Design the anticlockwise propeller (seen from above) for a quadcopter with 7-inch rotors. Two go on each craft, so 4,000 a year plus spares, since they break often.

- It sits on a serrated seat 13 mm across, round a 5 mm shaft that stands 17 mm above the seat.
- The shaft's M5 thread starts 4.5 mm above the seat. The nut is 7.1 mm high, with a flange 11.8 mm across, and needs full thread.
- The nearest rotor, of the same size, turns 188 mm away.
- Thrust wanted: 25 N at about 21,500 rpm, the motor's speed under load.
- The motor gives 0.31 N m at its peak and 0.15 N m lasting.
- Dry outdoor use, in air up to 40 °C.

At 177.8 mm across, the propeller leaves 10 mm to its neighbour. Three blades with about 4 inches of pitch over their outer half should give 22 N for some 0.26 N m at 21,500 rpm, an estimate to be tested. That is 3 N short. They reach 25 N at about 22,900 rpm, for 0.30 N m, so I ask the drive's designer for a motor that turns 1,400 rpm faster at that torque: the same size, wound for about 1400 KV in place of 1300. It draws some 44 A there, and the motor and its controller channel bear 45 A. With the 1300 KV winding the thrust stays at 22 N. More pitch won't do instead: 25 N at 21,500 rpm would take about 0.32 N m, over the motor's peak. The model below holds only the propeller, with its blades drawn for 22,900 rpm.

I mould it in PA6-GF30, which is stiff and fills a trailing edge that thins from 0.6 to 0.36 mm. Each blade weighs about 2.2 g with its centre 39 mm out, so at 22,900 rpm it pulls with 490 N. The section beside the hub has about 24 mm², which makes 20 MPa before bending. The blades are therefore thickest there, 2.9 mm against 0.9 mm at the tip, and blend into the hub with a 0.8 mm radius.

The hub is 7.5 mm high. It covers the start of the thread and leaves 2.4 mm of shaft above the nut. Nine small pockets core it from the top, under the nut's flange, so that the thick ring doesn't sink as it cools. The hub drafts 1 degree both ways from mid-height.

The model, in CadQuery:

```python
"""Propeller CCW."""

import math
import cadquery as cq

PROP_D, PROP_HUB_D, PROP_HUB_H, PROP_BORE, BLADES = 177.8, 13.5, 7.5, 5.1, 3
DRAFT = 1
HUB_POCKETS, POCKET_AT, POCKET_D, POCKET_DEPTH = 9, 4.65, 1.7, 5
CAMBER, ROOT_BLEND = 0.035, 0.8
EDGE_AT_HUB, EDGE_AT_TIP = 0.6, 0.36  # the trailing edge's thickness
BLADE = [(3, -4.4, 4.4, 2, 3.1, 3.3), (8, -5.8, 5.9, 1.4, 4.6, 2.9), (14, -7.6, 7.9, 0.9, 6.5, 2.6), (20, -8.5, 9, 0.7, 7.3, 2.3),
         (28, -8.9, 9.1, 0.7, 7.2, 2.1), (36, -9.1, 8.9, 0.8, 6.6, 1.9), (44, -9, 8.4, 1, 5.8, 1.8), (52, -8.6, 7.8, 1.3, 4.9, 1.6),
         (60, -8, 6.8, 1.8, 4, 1.5), (68, -7.1, 5.7, 2.4, 3, 1.3), (75, -6.2, 4.6, 2.9, 2.3, 1.2), (81, -5.1, 3.5, 3.3, 1.7, 1.1),
         (85, -4.1, 2.8, 3.6, 1.3, 1), (87.5, -2.5, 2.4, 4, 0.9, 1), (PROP_D / 2, -0.2, 2.3, 4.4, 0.4, 0.9)]


def turned(profile):
    """A round piece from its half section (radius, z)."""
    return cq.Workplane("XZ").polyline(profile).close().revolve(360, (0, 0, 0), (0, 1, 0))


def camber_point(row, hand, share):
    """A point of a section's camber line; share is 0 at the leading edge and 1 at the trailing edge."""
    radius, trailing, leading, z, rise, _ = row
    chord = leading - trailing
    return cq.Vector(radius, hand * (leading - chord * share), z + rise * (1 - share) + CAMBER * chord * 4 * share * (1 - share))


def blade_section(row, hand):
    """An aerofoil with a round nose, thickest at a third of the chord: one curve from the face, round the nose, to the back."""
    edge = EDGE_AT_HUB + (EDGE_AT_TIP - EDGE_AT_HUB) * row[0] / (PROP_D / 2)
    stations, thickness = [k / 5 for k in range(-5, 6)], row[-1] - edge / 5
    points = [camber_point(row, hand, s * s) + cq.Vector(0, 0, (thickness * 2.6 * s * (1 - s * s) + edge * s ** 3) / 2) for s in stations]
    return cq.Wire.assembleEdges([cq.Edge.makeSpline(points, parameters=stations), cq.Edge.makeLine(points[-1], points[0])])


def at_root(edge):
    """Whether an edge is one of the long curves where a blade meets the hub."""
    middle = edge.positionAt(0.5)
    return edge.geomType() == "BSPLINE" and edge.Length() > 1 and math.hypot(middle.x, middle.y) < PROP_HUB_D / 2 + 0.1


hand = 1

lean = PROP_HUB_H / 2 * math.tan(math.radians(DRAFT))
hub = turned([(PROP_BORE / 2, 0), (PROP_HUB_D / 2 - lean, 0), (PROP_HUB_D / 2, PROP_HUB_H / 2), (PROP_HUB_D / 2 - lean, PROP_HUB_H), (PROP_BORE / 2 + lean, PROP_HUB_H)])
blade = cq.Workplane(obj=cq.Solid.makeLoft([blade_section(row, hand) for row in BLADE]))

prop = hub.rotate((0, 0, 0), (0, 0, 1), 180 / BLADES)
for k in range(BLADES):
    prop = prop.union(blade.rotate((0, 0, 0), (0, 0, 1), 360 / BLADES * k))
prop = prop.edges().filter(at_root).fillet(ROOT_BLEND)

# these core out the hub, under the nut's flange
prop = (
    prop.copyWorkplane(cq.Workplane("XY", origin=(0, 0, PROP_HUB_H)))
    .polarArray(POCKET_AT, 180 / HUB_POCKETS, 360, HUB_POCKETS)
    .circle(POCKET_D / 2)
    .cutBlind(-POCKET_DEPTH, taper=DRAFT)
)

result = prop
```
